Coins in a toy's coin tube ride on this piece, which a spring pushes up under a lip. Datum: centre of the face that carries the coins, z up, mm.
- Coins are 22.6 or 23.5 in diameter; eight weigh 0.4 N.
- Tube: bore 23.9, in ABS. Travel 14.1.
- At the top of travel the front half of the tube ends 2 below the coin face, and the piece must find its way back in.
- At the bottom, a floor at z −1.2 stops it. A well 9.2 in diameter at its mouth and 8.7 at its bottom goes on below, to z −24.2.
- Spring: 5.8 outside diameter, 3.4 to 5 N, pushing from the well's bottom.
- It must stay level enough not to jam, dry, for years.
- 100,000 a year.

A disc 1.2 thick in a 23.9 bore would tip and wedge, so a long stem steers it. The stem tapers from 8.9 to 8.5 in diameter, as the well narrows, and is 22.5 long, which fills the well to 0.5 from its bottom. At the top of travel 8.4 mm of it is still in the well.

The stem is a tube with a 6.2 bore, so the spring runs up inside it and pushes right under the coins. That lets the spring be long without adding height.

Acetal slides dry on ABS, and the shape comes out of a plain two-plate mould parted at the coin face.

The disc is 23.5 across. Its lower edge has a 0.6 chamfer, because at the top the whole disc stands above the cut-down front of the tube and has to be led back. On one side the rim has a flat sunk 0.5, where the gate's stub can't rub.

The part in build123d (millimetres):

```python
"""Coin follower."""

from functools import cache
from math import radians, tan
from build123d import *

R = 16  # past the disc's edge
WALL = 1.2
LEAD_IN = 0.3
DRAFT, CORE_DRAFT, SLIDE_DRAFT = 1, 0.8, 0.55  # degrees: as a rule, on deep cores, on faces that guide
SLOPE, CORE_SLOPE, SLIDE_SLOPE = (tan(radians(angle)) for angle in (DRAFT, CORE_DRAFT, SLIDE_DRAFT))
COIN_D = 23.5
GATE_SINK = 0.5  # the gate is on a sunk flat, which keeps its stub off the tube
STEM_D = 8.9
STEM_BORE = 6.2
STEM_L = 22.5
FOLLOWER_CHAMFER = 0.6  # leads it back past the cut-down rim
UP = (Align.CENTER, Align.CENTER, Align.MIN)
DOWN = (Align.CENTER, Align.CENTER, Align.MAX)
CUT = Mode.SUBTRACT


def block(xs, ys, zs, mode=Mode.ADD):
    """A box between three pairs of planes."""
    with Locations((sum(xs) / 2, sum(ys) / 2, sum(zs) / 2)):
        Box(*(abs(b - a) for a, b in (xs, ys, zs)), mode=mode)


def cone(z0, z1, r0, r1, y=0, mode=Mode.ADD):
    """A drafted upright round."""
    with Locations((0, y, z0)):
        Cone(r0, r1, z1 - z0, align=UP, mode=mode)


@cache
def make_coin_follower():
    """z = 0 on the face that carries the coins. The stem keeps it level and houses the spring."""
    taper = STEM_L * SLIDE_SLOPE
    with BuildPart() as follower:
        Cylinder(COIN_D / 2, WALL, align=DOWN)
        chamfer(follower.faces().sort_by(Axis.Z)[0].edges(), FOLLOWER_CHAMFER)
        block((COIN_D / 2 - GATE_SINK, R), (-R, R), (-WALL, 0), mode=CUT)
        cone(-WALL - STEM_L, -WALL, STEM_D / 2 - taper, STEM_D / 2)
        chamfer(follower.faces().sort_by(Axis.Z)[0].edges(), LEAD_IN)
        cone(-WALL - STEM_L, -WALL, STEM_BORE / 2 + taper, STEM_BORE / 2, mode=CUT)
    return follower.part


result = make_coin_follower()
```
